Index fingers press this key on the front edge of a toy remote. Datum: centre of its window, on the wall's outer face; depth counts inward, in mm.

- Window: 10.4 wide, 4.2 high, in a wall 1.5 thick. It is open below until the bottom half of the shell closes it, last of all; the key drops in through that side, with the top half upturned. Inside, the roof lies 3.1 above centre and meets the wall in a 0.75 cove.
- Switch: plunger 2.4 across, on centre, tip at depth 2.7, travel 0.25, sprung.
- Ribs behind the key, 1 wide at 4 either side of centre, let it lie up to 0.8 too deep before the switch is there.
- The switch then arrives with its board, sliding along the wall from below the key, and must push the key into place itself.

Operators drop the keys in by hand, so no wrong way up, please. Up to 20 N; 800,000 a year.

The awkward moment is assembly: the key may lie 0.8 mm too deep when the plunger comes sliding in. I cut a 35° ramp, 0.9 mm deep, into the back of the key, so the plunger lifts it forward. The ramp is on both long edges, and the key fits either way up.

The key is an ABS moulding, 10 x 4 mm, with 0.1 to 0.2 mm of play in its window. It stands about 1.5 mm proud, with softened edges for the finger.

A flange 0.9 mm thick keeps it in. It is 5 mm high and overlaps the window by 0.4 mm above and below. Half a millimetre more on each side would run into the cove under the roof and take up the key's free travel of 0.2 mm or more.

Two pockets core the back to 1.2 mm behind the face, against sink marks. The web between them, 2.4 mm wide, stands behind the finger and meets the plunger.

The model, in FreeCAD:

```python
"""Shoulder key. Lies with its face toward +z and the back of its flange on z = 0."""

import math
import FreeCAD as App
import Part
from FreeCAD import Vector

WALL = 1.2
DRAFT = 1.0
RIB_DRAFT = 0.5
KEY_PLAY = 0.2  # free travel of a key before it meets its switch
REMOTE_WALL = 1.5
SHOULDER_KEY, SHOULDER_KEY_HEIGHT, SHOULDER_KEY_OUT = 10, 4, 1.6
KEY_FLANGE = 0.9
KEY_LIP = 0.5  # of a shoulder key's flange, kept short because of the cove under the roof
KEY_RAMP = 35
SIDES = (-1, 1)


def slope(angle):
    return math.tan(math.radians(angle))


def rectangle(x0, x1, y0, y1, z, radius=0):
    if not radius:
        return Part.makePolygon([Vector(x0, y0, z), Vector(x1, y0, z), Vector(x1, y1, z), Vector(x0, y1, z), Vector(x0, y0, z)])
    centres = [(x1 - radius, y1 - radius), (x0 + radius, y1 - radius), (x0 + radius, y0 + radius), (x1 - radius, y0 + radius)]
    arcs = [
        Part.ArcOfCircle(Part.Circle(Vector(x, y, z), Vector(0, 0, 1), radius), i * math.pi / 2, (i + 1) * math.pi / 2)
        for i, (x, y) in enumerate(centres)
    ]
    edges = []
    for i, arc in enumerate(arcs):
        edges.append(arc.toShape())
        edges.append(Part.LineSegment(arc.EndPoint, arcs[(i + 1) % 4].StartPoint).toShape())
    return Part.Wire(edges)


def prism(x0, x1, y0, y1, z0, z1, angle=DRAFT, radius=0, edge=0):
    """The rectangle, true to size at z0, drawn up to z1 with draft; edge rounds that end."""
    x0, x1 = min(x0, x1), max(x0, x1)
    inset = (z1 - z0) * slope(angle)
    start = rectangle(x0, x1, y0, y1, z0, radius)
    end = rectangle(x0 + inset, x1 - inset, y0 + inset, y1 - inset, z1, radius - inset if radius else 0)
    solid = Part.makeLoft([start, end], True, True)
    if edge:
        solid = solid.makeFillet(edge, [e for e in solid.Edges if e.CenterOfMass.z > z1 - 0.01])
    return solid


def across_x(points, x0, x1):
    """A polygon of (y, z), drawn from x0 to x1."""
    outline = Part.makePolygon([Vector(x0, y, z) for y, z in points + points[:1]])
    return Part.Face(outline).extrude(Vector(x1 - x0, 0, 0))


half, high = SHOULDER_KEY / 2, SHOULDER_KEY_HEIGHT / 2
face = KEY_FLANGE + KEY_PLAY + REMOTE_WALL + SHOULDER_KEY_OUT

key = Part.makeBox(2 * half, 2 * (high + KEY_LIP), KEY_FLANGE, Vector(-half, -high - KEY_LIP, 0))
key = key.fuse(prism(-half, half, -high, high, KEY_FLANGE, face, RIB_DRAFT, 0.6, 0.4)).removeSplitter()
for side in SIDES:
    # Ramp for the switch's plunger, on both edges, so that the key fits either way up
    foot_of_ramp = high - KEY_FLANGE / slope(KEY_RAMP)
    key = key.cut(across_x([(side * foot_of_ramp, 0), (side * high, KEY_FLANGE), (side * (high + 1), KEY_FLANGE), (side * (high + 1), 0)], -1.6, 1.6))
    key = key.cut(prism(side * 1.2, side * (half - 1.1), -high + 1.1, high - 1.1, 0, face - WALL, DRAFT))

result = key.removeSplitter()
Part.show(result)
```
